A drone's frame has two thin plates, 56 mm apart. The rotor at each end lifts a bracket between them, and that lift must reach the side brackets without bending the plates. The part that carries it is needed at four corners, 400 times a year.

- Origin: on the end bracket's inboard face, on the aircraft's centre line, halfway between the plates. x points to the aircraft's end, y to the side.
- End bracket: flat face at x = 0, with M4 threads at y = 25, z = ±11.
- Side bracket: flat inboard face whose normal lies 66° from the centre line; M4 threads at x = -104.2, y = 130.5, z = ±11.
- All threads are 8 mm deep.
- The side bracket's foot fills the space below z = -18.
- The other corners are mirror images of this one.
- Load: half of a 216 N lift, either way up.
- The bay can get damp.

Between two flat faces at different angles, a strip on edge is the shortest path for an upright force. It is cut by laser from 2.28 mm sheet and bent twice, by about 46° and 20°, so that a flange lies flat on each bracket.

The strip is 34 mm high, which keeps it 1 mm above the side bracket's foot. Its free span is about 129 mm. Half the lift gives 108 N × 129 mm = 13.9 N·m, and the upright strip has 2.28 × 34² / 6 = 439 mm³, so the stress is 32 MPa. Lying flat, the same strip would have only 29 mm³.

Two 4.5 mm holes in each flange, 22 mm apart, keep the ends from turning. They lie evenly about the middle height, so the piece can be turned over and one shape serves all four corners.

5052-H32 bends well over the 3 mm inside radius and resists damp.

The model, in CadQuery:

```python
"""Shear web. Carries the lift of the nose or tail rotor to a side bracket, so that the plates needn't bend.
x is measured from the aircraft's middle here: the end bracket's inboard face is at x = 301."""

import math

import cadquery as cq

BOTH = (1, -1)
CLEAR = {3: 3.4, 4: 4.5, 5: 5.5, 6: 6.6}  # clearance holes
PLATE = 2.28  # stock sheet
END_ROOT = (343, 0)
SIDE_ROOT = (191, 179)
SIDE_YAW = 66
BRACKET_DEEP = 14
BRACKET_SCREW = 25
WEB_H, WEB_FLANGE, WEB_SCREW, WEB_BEND = 34, (18.5, 37), 11, 3  # shear webs from the end brackets to the side brackets
ROOT_BACK = -28


def bracket_back(root, yaw):
    """The bracket's back, halfway between the plates: x runs across the arm, z points inboard."""
    a = math.radians(yaw)
    out = cq.Vector(math.cos(a), math.sin(a), 0)
    across = cq.Vector(-math.sin(a), math.cos(a), 0)
    return cq.Plane(cq.Vector(*root) + out * (ROOT_BACK - BRACKET_DEEP), across, out * -1)


def inner_corner(point, n1, n2):
    """Where the sheet's inner faces meet, with n1 and n2 the normals on either side of the bend."""
    return point + (n1 + n2) * (PLATE / (1 + n1.dot(n2)))


tail = bracket_back(END_ROOT, 0)
side = bracket_back(SIDE_ROOT, SIDE_YAW)

WEB_LINE = [*[tail.toWorldCoords((y, 0)) for y in WEB_FLANGE], *[side.toWorldCoords((-y, 0)) for y in WEB_FLANGE[::-1]]]

span_normal = cq.Vector(0, 0, 1).cross((WEB_LINE[2] - WEB_LINE[1]).normalized())
inner_line = [
    WEB_LINE[0] + tail.zDir * PLATE,
    inner_corner(WEB_LINE[1], tail.zDir, span_normal),
    inner_corner(WEB_LINE[2], span_normal, side.zDir),
    WEB_LINE[3] + side.zDir * PLATE,
]

web = cq.Workplane("XY").polyline(WEB_LINE + inner_line[::-1]).close().extrude(WEB_H / 2, both=True)

# bends
for line, radius in ((WEB_LINE, WEB_BEND + PLATE), (inner_line, WEB_BEND)):
    for corner in line[1:3]:
        web = web.edges("|Z").edges(cq.selectors.NearestToPointSelector(corner.toTuple())).fillet(radius)

# screw holes
for back, y in ((tail, BRACKET_SCREW), (side, -BRACKET_SCREW)):
    screws = cq.Workplane(back).pushPoints([(y, row * WEB_SCREW) for row in BOTH]).circle(CLEAR[4] / 2).extrude(PLATE)
    web = web.cut(screws)

result = web
```
